A plate closes the motor space of a small robot joint, carries the rear shaft bearing and centres the brake. Positions in mm behind the joint's output face; angles from the link's direction, anticlockwise seen from behind.

- Housing: back face at 55, recess Ø56 from 52.7. M3 threads on Ø65 at 0, 120 and 240°.
- Bearing 17 × 26 × 5 at 51.5 to 56.5, with a spring washer behind it that needs 1.5.
- Windings, between Ø32 and Ø50, end at 52.7; keep 1.5 clear behind them.
- Brake: Ø42, front face at 59, three M2.5 screws on Ø35 at 60, 180 and 300°; 0.3 N m.
- The link clamps the plate at 58.5, inside a Ø80 bore. M4 screws at ±40 and ±90° and 3 mm dowels at ±65° pass through on Ø65.
- The motor's lead, Ø2.5 with its plug already on, leaves at 207°, radius 23.2.
- The cap's foam seal lies on the housing's back face, outside Ø74.2, from 145 to 215°.
- Shaft speed 3,030 rpm; 900 a year.

The bearing must run true to the housing, so its seat and the locating pilot both face forward and can be turned in one clamping. The plate is turned from 6061-T6 bar, then milled and drilled.

The flange is Ø74 and 3.5 thick, which fills the space between housing and link; the clamping screws press it flat. The Ø55.96 pilot enters the recess by 2. The bearing seat, Ø26.02, is 6.5 deep: 5 for the bearing and 1.5 for the spring, which rests on a 1 mm lip. The bearing's boss stands forward inside the windings, and a ring-shaped relief round it, down to 54.2, gives them their 1.5.

Behind, a rim 2 mm high centres the brake. The metal between brake and relief is 4.8 thick, enough for the M2.5 threads.

The lead's slot is 8 wide and open to the rim, so the lead is laid in sideways and its plug never has to pass a hole.

CAD program (build123d, mm):

```python
"""Small end shield."""

import math
from types import SimpleNamespace as Sizes
from build123d import *

SLIP = 0.02
BOND = 0.02
SEAT_PLAY = 0.012
LEAD, BREAK = 0.5, 0.3  # lead-in and edge chamfers
MELT_RADIUS = 0.5  # in the inside corners of moulded pieces
SINK = 0.2  # countersunk heads lie so deep
CLEAR = {2: 2.4, 2.5: 2.9, 3: 3.4, 4: 4.5, 5: 5.5, 8: 9}
SUNK_HEAD = 2.24  # times the thread, ISO 10642


def spaced(count, first=0.0):
    return [first + 360 * k / count for k in range(count)]


def circle(r, angles, d, length=0, deep=0):
    """A ring of screws or pins: its radius, their angles, diameter and length, and how deep their holes are tapped or reamed."""
    return Sizes(r=r, angles=angles, d=d, length=length, deep=deep)


GASKET = Sizes(thick=1.5, squeezed=1, wide=2.4, inset=0.2, half_span=140, tail_span=35)  # soft foam against dust
TIE = Sizes(wide=1.8, thick=0.8, head=2.5, hole=2.2, room=5)  # holds the harness on the board, in front of its plugs
BOARD = 1.6
SPRING = 1.5
WINDING_ROOM = (1, 1.5)  # in front of the stator's windings and behind them
MOTOR_LEAD = 207
KEY_PIN = Sizes(d=3, z=-2.5, notch=3.05, deep=4.5)  # clocks a neck on its spigot
TUBE_BOSS = Sizes(wall=5, high=5, stop=0.8, screw_z=-2.5, access=4)  # in an output flange: two set screws hold the cable tube there
BRAKE_RIM = Sizes(high=2, wall=2)  # of end shield and encoder carrier, round the brake
ENCODERS = Sizes(motor_ring=0.7, ceiling=4.2, bearing=4.6, floor=6.5, output_ring=7, wide=3, web=1, room=1, boss=1.8)
BEND = 3.2  # a cable's bend radius, times its diameter
LARGE = Sizes(
    name="Large", r=59, length=76, top=135, centre=63, neck=80,
    belly=[(0, 61.3), (28, 63.3), (55, 64), (80, 63.2), (100, 61.5), (124, 58.3)],  # z, radius of the jaws
    edge=99, slot=18, corners=(12, 10),  # the jaws' edge over the axis, half the gap between them, their corner radii
    band_r=57, band_w=10.5, seat_r=55.5,
    skirt=[(58.7, 77), (57.8, 100), (55.3, 127)], rim_r=46.5, wall=2.2, tail=-48,
    disc=Sizes(r=29.8, seat=130.6, crown=133.6, skirt_r=25.6, tongue=5, notch=None),
    # From here on the inside
    throat=[(57.3, 85), (53.5, 125)], ledge=(81, 88), ledge_r=43, ledge_from=-15, ledge_gap=14, spot=9.5,
    spigot_r=50, overlap=4, dish_r=43, web=6, pilot=2, pilot_r=32, tube_r=10, tube_bore=9, tube_bearing=(20, 27, 4),
    gear_r=55, gear=(16, 38), spline_r=42.5, flex_r=31, race_r=44.5, roller=3, cam=(8.5, 22),  # hat-type reducer, size 25
    gear_ring=(90, 1.8), spline_ring=(66, 1.3), seal=(30, 40, 4), nose_seal=(20, 28, 4),
    bearing=(30, 42, 7), bearings=(43.5, 73.5), lip_r=19, shoulder_r=16.9, washer=(36, 41.5, 0.4, 3),
    bore_r=12, nose_r=14, flat=13.5, rotor_seat=18, collar_r=20,
    stator_r=44, stator=(50.5, 70.5), stack=20, windings=(46.5, 74.5), relief_r=42.5, rotor_r=30, rotor=(54, 71), magnets=(50, 71), shield_r=55.5, shield_boss=25,
    brake_r=36, brake=(83, 99), disc_r=26.5, hub=(16.5, 18), ring_r=(16, 20), board=112, post=12, board_r=50, board_hole=14, pad=(12, 24),
    lead_r=39.5, lead=4, lead_slot=12, harness=5, motor_plug=(9, 16, 7), motor_pins=(4, 1.8), plug_x=46.5,
    neck_screws=circle(55.5, spaced(12, 15), 4, 12), neck_z=-4.7, key_length=10, set_angles=(56, 146), flange_screws=circle(38.5, spaced(16), 4, 12, 8),
    gear_screws=circle(51, spaced(12, 15), 4, 30, 9.5), shield_screws=circle(49, spaced(3), 3, 10, 6.5),
    jaw_screws=circle(49, [-96, -72, -48, -24, 24, 48, 72, 96], 5, 20, 9.5), dowels=circle(49, [-60, 60], 4, 20, 9),
    brake_screws=circle(31, spaced(3, 60), 3, 30, 7),
    grams=Sizes(flexspline=640, spline=440, cam=160, stator=460, rotor=250, brake=290, disc=10, hub=35, rings=(6, 11), tube_bearing=(2, 4)),
    rated=126, peak=184, motor="88 x 20, 48 V, 0.11 N m/A, 1.7 N m rated, 4.5 N m peak", size=25, holds=2,
)
SMALL = Sizes(
    name="Small", r=40, length=55, top=97, centre=40, neck=55,
    belly=[(0, 41.8), (18, 42.7), (35, 43), (55, 42.8), (86, 42)],
    edge=70, slot=11.5, corners=(9, 9),
    band_r=38, band_w=8, seat_r=37,
    skirt=[(39.7, 56), (39.4, 72), (38.9, 90)], rim_r=32, wall=2, tail=-32,
    # From here on the cap's end and the inside
    disc=Sizes(r=23.8, seat=96, crown=98.2, skirt_r=13, tongue=2.8, notch=(0.8, 5)),
    throat=[(38.4, 55), (37.3, 58), (37.3, 90)], ledge=(58.5, 63.5), ledge_r=27.5, ledge_from=-7, ledge_gap=8, spot=8,
    spigot_r=32, overlap=2.5, dish_r=26, web=4, pilot=1.5, pilot_r=17.6, tube_r=6, tube_bore=5, tube_bearing=(12, 18, 4),
    gear_r=35, gear=(11, 27.5), spline_r=25, flex_r=17.3, race_r=26, roller=2, cam=(6, 16),  # hat-type reducer, size 14
    gear_ring=(52, 1.5), spline_ring=(37, 1), seal=(17, 23, 3), nose_seal=(12, 16, 3),
    bearing=(17, 26, 5), bearings=(31.5, 51.5), lip_r=11, shoulder_r=9.9, washer=(21.5, 25.5, 0.25, 2.2),
    bore_r=6.5, nose_r=8, flat=7.5, rotor_seat=11, collar_r=12,
    stator_r=25, stator=(37, 52.7), stack=8, windings=(37, 52.7), relief_r=25.3, rotor_r=15, rotor=(39.5, 50), magnets=(39.5, 50), shield_pilot=(28, 53), shield_r=37, shield_boss=15,
    brake_r=21, brake=(59, 71), disc_r=14, hub=(9.3, 10.3), ring_r=(9, 13), board=82.5, post=8, board_r=35, board_hole=9, pad=(7, 10),
    lead_r=23.2, lead=2.5, lead_slot=8, harness=4, motor_plug=(7, 13, 5), motor_pins=(3, 1.1), plug_x=31,
    neck_screws=circle(37, spaced(8, 22.5), 3, 10), neck_z=-3.6, key_length=8, set_angles=(45, 135), flange_screws=circle(22, spaced(8, 22.5), 3, 10, 7),
    gear_screws=circle(32, spaced(8, 22.5), 3, 25, 9.5), shield_screws=circle(32.5, spaced(3), 3, 10, 8),
    jaw_screws=circle(32.5, [-90, -40, 40, 90], 4, 16, 9), dowels=circle(32.5, [-65, 65], 3, 14, 6),
    brake_screws=circle(17.5, spaced(3, 60), 2.5, 20, 4.3),
    grams=Sizes(flexspline=210, spline=125, cam=40, stator=66, rotor=20, brake=80, disc=2, hub=9, rings=(2, 5), tube_bearing=(1, 2)),
    rated=13, peak=33, motor="50 x 8, 48 V, 0.09 N m/A, 0.3 N m rated, 0.9 N m peak", size=14, holds=0.3,
)
for j in (LARGE, SMALL):
    j.post_r = j.brake_screws.r
    j.rim_of_flange = j.gear_r - 0.4  # a neck reaches into the housing's mouth as far as this rim, which keeps its screws over two diameters from its end
    j.spigot = j.band_w + 0.5
    j.floor = j.board + BOARD + j.post  # the cap's underside, where it sits on the posts
    j.rings = (j.brake[1] + ENCODERS.motor_ring, j.brake[1] + ENCODERS.output_ring)
    j.tie_r = BEND * j.harness + TIE.room / 2  # just past the harness's bend
    j.nose = j.cam[0] + j.nose_seal[2] + LEAD  # the motor shaft's front end
    j.brake_seat = j.brake[0] - j.brake_screws.deep + j.brake_screws.length  # of the screws through encoder carrier and brake
    j.set_screws = circle(j.tube_r + TUBE_BOSS.wall, j.set_angles, 3, 5)
    j.key_pin = circle(j.gear_r - 0.5, [0], KEY_PIN.d, j.key_length)
LARGE.shield_pilot = (LARGE.stator_r + BOND, LARGE.bearings[1])  # a large end shield is centred in the stator's own bore
CAP_FLOOR = 2  # under the cap screws
TRIM = Sizes(r=37.3, inner_r=30)  # the ring in a large cap
LARGE.recess = [(TRIM.r + 0.3, LARGE.top), (TRIM.r, LARGE.floor + CAP_FLOOR)]
SMALL.recess = [(SMALL.disc.r + 0.25, SMALL.top), (SMALL.disc.r + 0.2, SMALL.disc.seat - GASKET.squeezed), (21.2, SMALL.disc.seat - GASKET.squeezed), (21, SMALL.floor + CAP_FLOOR)]
LARGE.disc_gasket, SMALL.disc_gasket = (TRIM.r - MELT_RADIUS, LARGE.recess[1][1]), (SMALL.disc.r, SMALL.recess[1][1])  # outer radius, z
BELOW = (Align.CENTER, Align.CENTER, Align.MAX)


def chamfered(corners):
    """An outline of (r, z) corners; a third number chamfers that corner."""
    points = []
    for k, (r, z, *size) in enumerate(corners):
        for other in (corners[k - 1], corners[(k + 1) % len(corners)]) if size else ():
            far = math.dist((r, z), other[:2])
            points.append((r + (other[0] - r) * size[0] / far, z + (other[1] - z) * size[0] / far))
        if not size:
            points.append((r, z))
    return points


def section(corners):
    """The half section of a round piece, to revolve about Z."""
    return Plane.XZ * Face(Wire.make_polygon(chamfered(corners)))


def annulus(inner, outer, low, high):
    return section([(inner, low), (outer, low), (outer, high), (inner, high)])


def polar(r, angle, z=0.0):
    return Vector(r * math.cos(math.radians(angle)), r * math.sin(math.radians(angle)), z)


def axial(ring, z, down=False):
    """Places on a hole circle in a face that looks up, or down."""
    return [Pos(polar(ring.r, a, z)) * Rot(180 * down, 0, 0) for a in ring.angles]


def bored(places, d, deep):
    with Locations(*places):
        Cylinder(d / 2, deep, align=BELOW, mode=Mode.SUBTRACT)


def sink_d(d, sink=SINK):
    return SUNK_HEAD * d + 2 * sink


def countersunk(places, d, deep, sink=SINK):
    """The cone runs on above the face, which may slope."""
    mouth, over = sink_d(d, sink) / 2, 0.7 * sink
    with Locations(*places):
        add(Solid.revolve(section([(0, over), (mouth + over, over), (CLEAR[d] / 2, CLEAR[d] / 2 - mouth), (CLEAR[d] / 2, -deep), (0, -deep)]), 360, Axis.Z), mode=Mode.SUBTRACT)


def radial_slot(start, end, angle, wide):
    """A slot in the sketch in hand; its round ends are centred on the two radii."""
    SlotCenterPoint(polar((start + end) / 2, angle), polar(end, angle), wide)


def shield_outline(j):
    """As turned. The rear bearing's boss stands inside the windings; a rim centres the brake."""
    (pilot_r, pilot), boss = j.shield_pilot, j.bearings[1]
    seat_r, seat = j.bearing[1] / 2 + SEAT_PLAY, boss + j.bearing[2] + SPRING
    rim_r, rim = j.brake_r + BRAKE_RIM.wall, j.brake[0] + BRAKE_RIM.high
    return Sizes(
        front=[*[(j.shield_boss, boss), (j.shield_boss, pilot)] * (boss < pilot), (pilot_r - SLIP, pilot, LEAD), (pilot_r - SLIP, j.length), (j.shield_r, j.length, BREAK)],
        back=[(j.shield_r, j.ledge[0], BREAK), (rim_r, j.ledge[0]), (rim_r, rim, BREAK)],
        bore=[(j.brake_r + SLIP, rim, BREAK), (j.brake_r + SLIP, j.brake[0]), (j.lip_r, j.brake[0]), (j.lip_r, seat), (seat_r, seat), (seat_r, boss, LEAD)])


def shield_relief(j):
    """Over the windings: inner and outer radius, and its floor."""
    return j.shield_boss, j.relief_r, j.windings[1] + WINDING_ROOM[1]


def lead_slot(j):
    """Open to the rim, so that the motor's lead is laid in with its plug on, and the stator may be bonded 5 degrees off."""
    return j.lead_r + 1.5, j.shield_r + 1


j = SMALL

o, thick, (inner, outer, floor) = shield_outline(j), j.ledge[0] - j.shield_pilot[1], shield_relief(j)
with BuildPart() as part:
    revolve(section(o.front + o.back + o.bore), Axis.Z)
    revolve(annulus(inner, outer, j.bearings[1], floor), Axis.Z, mode=Mode.SUBTRACT)
    with BuildSketch(Plane.XY.offset(j.bearings[1])):
        radial_slot(*lead_slot(j), MOTOR_LEAD, j.lead_slot)
    extrude(amount=j.brake[1] - j.bearings[1], mode=Mode.SUBTRACT)
    bored(axial(j.jaw_screws, j.ledge[0]), CLEAR[j.jaw_screws.d], thick)
    bored(axial(j.dowels, j.ledge[0]), j.dowels.d + 0.2, thick)
    countersunk(axial(j.shield_screws, j.ledge[0]), j.shield_screws.d, thick)
    bored(axial(j.brake_screws, j.brake[0]), j.brake_screws.d, j.brake[0] - floor)

result = part.part
```
